We need a removable cover for the palm of a prosthetic hand, on the little finger's side. It protects the circuit board and carries the main switch; a silicone glove goes over it.

Measure forward from the wrist plate's front face, and up from the forearm's axis toward the palm. The surface has to run on from the neighbouring covers: 22 mm up at 8.5 mm, 17 at 25, 12 at 39 and 8.7 at 51. Its outer side lies 24, 28, 33.5 and 38 mm from the axis there. It meets the back cover 2.5 mm below the axis, and the thumb's collar 4 mm to the thumb side. Two knuckle blocks, 15 mm wide, start at 50.5 mm (29 mm out) and 54.5 mm (12 mm out). A third starts at 58 mm, 5 mm to the thumb side. Their tops lie 8 mm up, and their long upper edges are rounded to 4.5 mm. The collar ends at 13.5 mm; past it the thumb swings by, as near as 2 mm to the axis at the cover's height.

One M2.5 post ends 12.5 mm up, at 26.5 mm forward and 1 mm out. The switch body is 5.5 × 11 mm, with 2.4 mm of travel, and sits at 11.5 mm forward and 14.5 mm out. The cover comes off at every repair. 100 a year.

A doubly curved skin with a boss and a switch seat inside would need a mould with a slanted core. For 100 pieces I sinter it in PA12, then tumble it smooth for the glove and dye it black.

The wall is 1.5 mm and follows the given surface. The edges stop 0.1 mm short of the back cover and 0.2 mm short of the thumb's collar, so the cover lifts straight off. At the wrist plate the edge stops 0.2 mm short too: with no gap, a cover sintered slightly long would bind there. Toward the fingers it is cut back 0.3 mm from the two knuckle blocks, and narrow tongues run on beside them to close the gaps.

It needs only one screw, with a flat M2.5 head, 4.7 mm across. The surface falls toward the fingers. A plain 5.6 mm boss with a 4.9 mm counterbore, 0.9 mm deep at its middle, would have a rim only 0.35 mm thick, too thin to sinter soundly, and up to 0.7 mm out of the surface under the glove. A button head, 1.4 mm high, would stand 0.5 mm out of it. So the boss ends inside the wall, and the seat lies 1.3 mm deep at its middle, in a 5.2 mm recess that is open at the thumb-side edge. It is countersunk at 90° from 4.9 mm, down to a 2.8 mm hole. The flat head stands 0.3 mm above so narrow a countersink, and still lies under the surface all round. Behind the skin the boss is 8 mm wide, so that the deep seat doesn't part it from the wall, and ends flush with the thumb-side edge, clear of the thumb.

The switch is glued behind a local pad, tilted to lie along the curved palm. Outside, a recess of 6.4 × 11.4 mm sinks the slider level with the surface, so that a gripped object doesn't push it. The slot is 6.8 mm long, for a 4 mm slider and its travel.

The part in CadQuery (millimetres):

```python
"""Palm fairing. x runs forward and is 37 at the wrist plate's front face; y runs toward the thumb and z toward the palm, both from the forearm's axis."""

from math import acos, hypot, sin, tan
import cadquery as cq

PLATFORM_X = 37
PALM_ROWS = [(45.5, -24, 28, -22, 22, 21), (52, -25, 26.8, -21.9, 19.9, 19.2), (62, -28, 26, -21.5, 17, 16.5), (76, -33.5, 26, -20.5, 12, 12.5),
             (88, -38, 27.5, -19.6, 8.7, 9), (98, -38.5, 31.3, -19.3, 8.4, 8), (124, -38.5, 31.3, -18.3, 8.4, 8)]
FAIRING_WALL = 1.5
FAIRING_SPLIT = -2.5
PLATFORM_EDGE = 4
FAIRING_SCREW, FAIRING_SEAT, POST_TOP = (63.5, -1), 15.2, 12.5
SWITCH = cq.Location((48.5, -14.5, 18.2)) * cq.Location((0, 0, 0), (1, 0, 0), 30) * cq.Location((0, 0, 0), (0, 1, 0), 8)
SWITCH_TRAVEL = 2.4
FINGER_X = {"ring": 117, "little": 113}
MOUNT_X = -25.5


def outline(plane, corners):
    """A closed wire through corners (u, v), or (u, v, radius) where they are rounded."""
    points, bends = [cq.Vector(c[0], c[1]) for c in corners], []
    for k, (p, corner) in enumerate(zip(points, corners)):
        if len(corner) == 2:
            bends.append([p])
            continue
        back, on = (points[k - 1] - p).normalized(), (points[(k + 1) % len(points)] - p).normalized()
        half, r = acos(back.dot(on)) / 2, corner[2]
        bends.append([p + back * (r / tan(half)), p + (back + on).normalized() * (r / sin(half) - r), p + on * (r / tan(half))])
    path = plane.moveTo(bends[0][0].x, bends[0][0].y)
    for bend, following in zip(bends, bends[1:] + bends[:1]):
        if len(bend) == 3:
            path = path.threePointArc((bend[1].x, bend[1].y), (bend[2].x, bend[2].y))
        if (following[0] - bend[-1]).Length > 1e-6:
            path = path.lineTo(following[0].x, following[0].y)
    return path.close()


def even(rows, count):
    """Rows at even steps, on curves that pass through the given ones without overshooting them."""
    steps = [hypot(b[0] - a[0], max(abs(v - u) for u, v in zip(a[1:4], b[1:4]))) for a, b in zip(rows, rows[1:])]
    rates = [[(v - u) / h for u, v in zip(a, b)] for a, b, h in zip(rows, rows[1:], steps)]
    slopes = [rates[0], *([2 * p * q / (p + q) if p * q > 0 else 0 for p, q in zip(a, b)] for a, b in zip(rates, rates[1:])), rates[-1]]
    out = []
    for i in range(count):
        s, k = i * sum(steps) / (count - 1), 0
        while k < len(steps) - 1 and s > steps[k]:
            s, k = s - steps[k], k + 1
        t, h = s / steps[k], steps[k]
        out.append([(1 + 2 * t) * (1 - t) ** 2 * a + t * (1 - t) ** 2 * h * p + t * t * (3 - 2 * t) * b + t * t * (t - 1) * h * q
                    for a, b, p, q in zip(rows[k], rows[k + 1], slopes[k], slopes[k + 1])])
    return out


def palm_skin(wall=0):
    sections = []
    for x, y0, y1, z0, z1, r in even(PALM_ROWS, 16):
        u0, u1, v0, v1, bend = y0 + wall, y1 - wall, z0 + wall, z1 - wall, r - wall
        sections.append(outline(cq.Workplane("YZ", origin=(x, 0, 0)), [(u0, v0, bend), (u1, v0, bend), (u1, v1, bend), (u0, v1, bend)]))
    loft = cq.Solid.makeLoft([section.val() for section in sections])
    return cq.Workplane(obj=loft).union(sections[0].extrude(PLATFORM_X - PALM_ROWS[0][0]))


def round_screw(width, z0, z1):
    """A pad round the fairing's screw, open toward the thumb."""
    (x, y), r = FAIRING_SCREW, width / 2
    return (
        cq.Workplane("XY", origin=(0, 0, z0))
        .moveTo(x - r, y + 4)
        .lineTo(x - r, y)
        .threePointArc((x, y - r), (x + r, y))
        .lineTo(x + r, y + 4)
        .close()
        .extrude(z1 - z0)
    )


ring_x, little_x = FINGER_X["ring"] + MOUNT_X - 0.3, FINGER_X["little"] + MOUNT_X - 0.3
edge, rear = PLATFORM_EDGE - 0.2, PLATFORM_X + 0.2
plan = [(rear, -45), (little_x, -45), (little_x, -22.3), (96, -22.3), (96, -18.7), (ring_x, -18.7), (ring_x, -5.3), (99, -5.3), (99, -1.7),
        (73, -1.7, 8), (67, 1.8, 3), (58, 1.8, 10), (52, edge, 10), (rear, edge)]

# it ends inside the wall
screw_boss = round_screw(8, POST_TOP, 18).intersect(palm_skin(FAIRING_WALL / 2))

bottom = FAIRING_SPLIT + 0.1
fairing = (
    palm_skin()
    .cut(palm_skin(FAIRING_WALL))
    .union(screw_boss)
    .intersect(outline(cq.Workplane("XY", origin=(0, 0, bottom)), plan).extrude(30 - bottom))
)

# The recess is open at the thumb-side edge, where a rim would be too thin to sinter; the countersink takes a flat head
fairing = (
    fairing
    .cut(round_screw(5.2, FAIRING_SEAT, 20))
    .cut(cq.Workplane(obj=cq.Solid.makeCone(4.9 / 2, 0, 4.9 / 2, cq.Vector(*FAIRING_SCREW, FAIRING_SEAT), cq.Vector(0, 0, -1))))
    .cut(cq.Workplane("XY", origin=(*FAIRING_SCREW, POST_TOP)).circle(2.8 / 2).extrude(4))
)

switch = cq.Plane(SWITCH)
switch_pad = (
    cq.Workplane(switch)
    .workplane(offset=-1.6)
    .placeSketch(cq.Sketch().rect(8, 13).vertices().fillet(1))
    .extrude(-1.4)
)
switch_recess = (
    cq.Workplane(switch)
    .workplane(offset=-1.2)
    .placeSketch(cq.Sketch().rect(6.4, 11.4).vertices().fillet(0.6))
    .extrude(3)
)
switch_slot = cq.Workplane(switch).rect(4, 4.4 + SWITCH_TRAVEL).extrude(-4)
fairing = fairing.union(switch_pad).cut(switch_recess).cut(switch_slot)

result = fairing
```
